The front body of an air clamp cylinder carries its pivot, guides its 20 mm rod and encloses a tilting lock ring, 65 mm across and 13 mm thick. From the rear face and rod axis: a 74 mm square cover bolts on with four M5 screws on a 59 mm square, a 4 mm dowel 21.5 mm aside and 31 mm down, and a 65.95 mm pilot 4 mm long; the ring's front face lies 21.5 mm ahead, pushed by an 11 mm spring, 24 mm long and 20.5 mm up; a 24 × 20 mm rod bush and a 28 × 4 mm scraper follow within 75 mm; a 12 mm pin through a tongue of 15 mm end radius, which enters a 19.5 mm gap with play, crosses 44.5 mm ahead and 35 mm down. The pin brings 3.4 kN at up to 22 degrees to the rod, a release bolt reaches the ring from above, 17.5 mm ahead, and 3,000 are needed yearly. Level with that bolt, a 5 mm vent filter sits 20 mm to the dowel's side and the M3 screw of a dust cover 7.5 mm to the other. Air at up to 1 MPa behind the ring frees it.

Ears, ribs and a stepped nose in one body call for a casting. I choose A356, investment cast and heat-treated to T6. Pressure die casting tends to trap gas in a flange this thick, which would spoil both heat treatment and air-tightness.

The flange is 24.5 mm thick round a 66 mm lock bore 21.5 mm deep, with about 4 mm of wall at its sides. Lock bore and bush seat are both open to the rear, so one chucking cuts them on one axis. The spring gets a blind pocket ahead of the ring.

The gap between the ears ends 16.5 mm below the axis, 3.5 mm above the tongue. Its corners there are 2 mm in radius, so a square-edged tongue enters. Each ear is about 12 mm thick and takes a bronze bush. At the top of the gap, 3,117 N along the rod bends the ears with about 12 MPa. Outer faces have 1 degree of draft toward the nose.

The part in CadQuery (millimetres):

```python
"""Lock housing."""

import cadquery as cq
from math import radians, tan

SQUARE, SQUARE_R = 74, 5
GAP = 19.5
PIVOT_DROP, EAR_BELOW = 35, 12
AXIS_Z = PIVOT_DROP + EAR_BELOW
BOLT_PITCH = 59
BOLTS = [(y * BOLT_PITCH / 2, z * BOLT_PITCH / 2) for y in (-1, 1) for z in (-1, 1)]
EDGE = 0.5
ROD_CLEAR_D = 21
BUSH_D = 24
DOWEL_D, DOWEL_L, DOWEL_IN, DOWEL_Y, DOWEL_Z = 4, 10, 6, 21.5, -31  # the lock housing fits one way only
DRAFT, BLEND = 1, 1
FLANGE_T, SHOULDER_L, RIB_L, RIB_W, RIB_TIP, GUSSET = 24.5, 46, 50, 22, 15, 11
SHOULDER_SPAN, SHOULDER_BOTTOM = 42, -15
NOSE_L, NOSE_D, NOSE_CAST_D, NOSE_W, NOSE_BAND = 66, 48, 50, 42, 7
LIP_D, LIP_L, LIP_BORE = 30, 1, 26
SCRAPER_D, SCRAPER_X, SCRAPER_L = 28, -65.5, 4  # a closed groove
NOSE_HOLE_PITCH, NOSE_HOLE_D, NOSE_THREAD, NOSE_SINK_D = 29, 4, 6, 4.8
NOSE_HOLES = [(y * NOSE_HOLE_PITCH / 2, z * NOSE_HOLE_PITCH / 2) for y in (-1, 1) for z in (-1, 1)]
PIVOT_X, EAR_W, EAR_FRONT, EAR_TOP, EAR_R, EAR_HEEL = -44.5, 44, -59, -13, 10, -38
GAP_TOP, GAP_R = -16.5, 5.5
TONGUE_ROOM, TONGUE_R = 30, 2  # over the pin the gap's corners are cut out, for a fixture's tongue of R15
EAR_BUSH_D = 14
BOLT_SINK_D, BOLT_SINK, BOLT_CLEAR_D = 10, 5, 5.5
LOCK_D, LOCK_DEEP = 66, 21.5  # the ring has 3107 mm2, against the piston's 2803
NOSE_BUSH_X, NOSE_BUSH_L, THROUGH_D = -60, 20, 25
SPRING_Z = 20.5
SPRING_POCKET_D = 11.5
SPRING_POCKET = 24
RELEASE_X, RELEASE_SCREW_Y, VENT_Y, VENT_D = -17.5, -7.5, 20, 5
RELEASE_D = 5.8
VENT_DEEP = 8
VENT_WAY_D = 3
X, Y = cq.Vector(1, 0, 0), cq.Vector(0, 1, 0)


def outline(points, plane="XY"):
    """A closed polygon."""
    return cq.Workplane(plane).polyline(points).close()


def turned(points):
    """A round piece along X, from points (along the axis, diameter)."""
    return outline([(a, d / 2) for a, d in points]).revolve(360, (0, 0, 0), (1, 0, 0))


def band(start, width, inner, outer):
    return [(start, inner), (start, outer), (start + width, outer), (start + width, inner)]


def mirrored(points):
    """Half an outline, closed by its image across the first axis."""
    return points + [(a, -b) for a, b in reversed(points) if b]


def hole(at, along, d, depth, tap=None, tap_depth=None, countersink=None, ream=None, angle=118):
    """A drilled hole, as the solid to cut away; angle 180 for a flat floor."""
    r = (ream or d) / 2
    point = d / 2 / tan(radians(angle / 2))
    wall = [(tap / 2, 0), (tap / 2, tap_depth), (r, tap_depth)] if tap else [(r, 0)]
    if countersink:
        wall[:1] = [(countersink / 2, 0), (wall[0][0], countersink / 2 - wall[0][0])]
    drill = outline([(0, 0), *wall, (r, depth), (0, depth + point)], "XZ").revolve(360, (0, 0, 0), (0, 1, 0))
    return drill.val().moved(cq.Location(cq.Plane(origin=at, normal=along)))


SLOPE = tan(radians(DRAFT))
EAR_ROOT = (3 - FLANGE_T, 0.7 - SQUARE / 2)
EAR_OUTLINE = [(1 - FLANGE_T, EAR_TOP + 0.6), (EAR_FRONT, EAR_TOP), (EAR_FRONT, -AXIS_Z + (EAR_HEEL - EAR_FRONT) * SLOPE), (EAR_HEEL, -AXIS_Z), EAR_ROOT, (EAR_ROOT[0], EAR_ROOT[1] + 2)]
TOP = cq.Vector(RELEASE_X, 0, SQUARE / 2 + RELEASE_X * SLOPE)
TOP_DOWN = cq.Vector(SLOPE, 0, -1)
NOSE_FRONT = -NOSE_L - LIP_L
NOSE_OUTSIDE = [(NOSE_FRONT, LIP_D - 2 * EDGE), (NOSE_FRONT + EDGE, LIP_D), (-NOSE_L, LIP_D), (-NOSE_L, NOSE_D - 2 * EDGE), (EDGE - NOSE_L, NOSE_D), (NOSE_BAND - NOSE_L - EDGE, NOSE_D)]
SCRAPER_SEAT = [(NOSE_FRONT, LIP_BORE + 0.6), (NOSE_FRONT + 0.3, LIP_BORE), (SCRAPER_X + SCRAPER_L, LIP_BORE), (SCRAPER_X + SCRAPER_L, ROD_CLEAR_D)]
LOCK_BORE = [(0, LOCK_D + 0.8), (-0.8, LOCK_D), (-LOCK_DEEP, LOCK_D)]
NOSE_BORE = [(-LOCK_DEEP, THROUGH_D), (NOSE_BUSH_X + NOSE_BUSH_L + 1, THROUGH_D), (NOSE_BUSH_X + NOSE_BUSH_L, BUSH_D), (NOSE_BUSH_X, BUSH_D), (NOSE_BUSH_X, ROD_CLEAR_D)]
BOLT_SINKS = [hole((-FLANGE_T, y, z), X, BOLT_SINK_D, BOLT_SINK, angle=180) for y, z in BOLTS]
BOLT_HOLES = [hole((0, y, z), -X, BOLT_CLEAR_D, FLANGE_T - BOLT_SINK + 1) for y, z in BOLTS]
NOSE_TAPS = [hole((-NOSE_L, y, z), X, 3.3, NOSE_THREAD + 2, tap=NOSE_HOLE_D, tap_depth=NOSE_THREAD, countersink=NOSE_SINK_D) for y, z in NOSE_HOLES]
SPRING_HOLE = hole((-LOCK_DEEP, 0, SPRING_Z), -X, SPRING_POCKET_D, SPRING_POCKET, angle=180)
HOUSING_DOWEL_HOLE = hole((0, DOWEL_Y, DOWEL_Z), -X, DOWEL_D + 0.2, DOWEL_L - DOWEL_IN + 1, countersink=DOWEL_D + 1)
EAR_HOLE = hole((PIVOT_X, -EAR_W / 2 - 1, -PIVOT_DROP), Y, EAR_BUSH_D - 0.5, EAR_W + 4, ream=EAR_BUSH_D)
TOP_HOLES = [
    hole(TOP, TOP_DOWN, RELEASE_D, 6),
    hole(TOP + Y * RELEASE_SCREW_Y, TOP_DOWN, 2.5, 8, tap=3, tap_depth=6.5),
    hole(TOP + Y * VENT_Y, TOP_DOWN, VENT_D - 0.2, VENT_DEEP, ream=VENT_D, countersink=VENT_D + 1.5),
    hole(TOP + Y * VENT_Y, TOP_DOWN, VENT_WAY_D, VENT_DEEP + 6),
]
HOUSING_HOLES = [*BOLT_SINKS, *BOLT_HOLES, *NOSE_TAPS, SPRING_HOLE, HOUSING_DOWEL_HOLE, EAR_HOLE, *TOP_HOLES]


def rib_outline(gusset):
    root, tip = RIB_W / 2 + (SHOULDER_L - FLANGE_T - gusset) * SLOPE, RIB_TIP / 2
    return mirrored([(-RIB_L, tip), (-SHOULDER_L, RIB_W / 2), (-FLANGE_T - gusset, root), (1 - FLANGE_T, root + gusset + bool(gusset))])


def housing_body():
    """The outside of the casting, drafted toward the nose."""
    ear_sides = mirrored([(EAR_FRONT - 1, EAR_W / 2 - SLOPE), (0, EAR_W / 2 - EAR_FRONT * SLOPE)])
    ears = (
        outline(EAR_OUTLINE, "XZ")
        .extrude(EAR_W, both=True)
        .edges("|Y")
        .filter(lambda e: e.Center().z < 1 - AXIS_Z)
        .fillet(EAR_R)
        .intersect(outline(ear_sides).extrude(SQUARE, both=True))
        .edges()
        .filter(lambda e: abs(e.Center().y) > GAP and e.Center().x < -FLANGE_T and e.Center().z < EAR_TOP - 1)
        .fillet(BLEND)
    )

    span, wide = SHOULDER_SPAN + 0.5, SQUARE / 2 + 5
    shoulders = [(wide, SHOULDER_BOTTOM), (wide, span - wide), (0, span), (-wide, span - wide), (-wide, SHOULDER_BOTTOM)]
    shoulder_root = cq.Wire.makePolygon([cq.Vector(-FLANGE_T, y, z) for y, z in shoulders], close=True)
    shoulder_end = shoulder_root.offset2D((FLANGE_T - SHOULDER_L) * SLOPE, "intersection")[0]
    shoulder_end = shoulder_end.translate(cq.Vector(FLANGE_T - SHOULDER_L, 0, 0))
    square = cq.Sketch().rect(SQUARE, SQUARE).vertices().fillet(SQUARE_R)
    body = (
        cq.Workplane("YZ")
        .rect(2 * SQUARE, 2 * SQUARE)
        .extrude(-FLANGE_T)
        .union(cq.Workplane(obj=cq.Solid.makeLoft([shoulder_root, shoulder_end])))
        .union(outline(rib_outline(0), "XZ").extrude(wide, both=True))
        .union(outline(rib_outline(GUSSET)).extrude(wide + 1))
        .intersect(cq.Workplane("YZ").placeSketch(square).extrude(-RIB_L - 1, taper=DRAFT))
        .edges()
        .filter(lambda e: e.Center().x < 0.1 - FLANGE_T)
        .fillet(BLEND)
    )

    grown = (NOSE_L - FLANGE_T) * SLOPE
    nose = cq.Sketch().circle(NOSE_CAST_D / 2 + grown).rect(NOSE_W + 2 * grown, SQUARE, mode="i")
    return body.union(
        cq.Workplane("YZ", origin=(-FLANGE_T, 0, 0)).placeSketch(nose).extrude(FLANGE_T - NOSE_L, taper=DRAFT)
    ).union(ears)


tongue = (
    cq.Workplane("XY", origin=(PIVOT_X, 0, GAP_TOP))
    .rect(TONGUE_ROOM, GAP)
    .extrude(-AXIS_Z)
    .edges("|Z")
    .fillet(GAP_R)
    .faces(">Z")
    .edges()
    .fillet(TONGUE_R)
)
gap = (
    cq.Workplane("YZ", origin=(-FLANGE_T, 0, GAP_TOP - AXIS_Z / 2))
    .rect(GAP, AXIS_Z)
    .extrude(-NOSE_L)
    .edges("|X")
    .fillet(GAP_R)
)
housing = (
    housing_body()
    .union(turned([(NOSE_FRONT, 0), *NOSE_OUTSIDE[:3], (-NOSE_L, 0)]))
    .cut(turned([*NOSE_OUTSIDE[3:], (NOSE_OUTSIDE[-1][0], SQUARE), (-NOSE_L, SQUARE)]))
    .cut(turned([(0, 0), *LOCK_BORE, *NOSE_BORE, *SCRAPER_SEAT[::-1], (NOSE_FRONT, 0)]))
    .cut(turned(band(SCRAPER_X, SCRAPER_L, 0, SCRAPER_D)))
    .cut(gap)
    .cut(tongue)
)
for drilled in HOUSING_HOLES:
    housing = housing.cut(cq.Workplane(obj=drilled))

result = housing
```
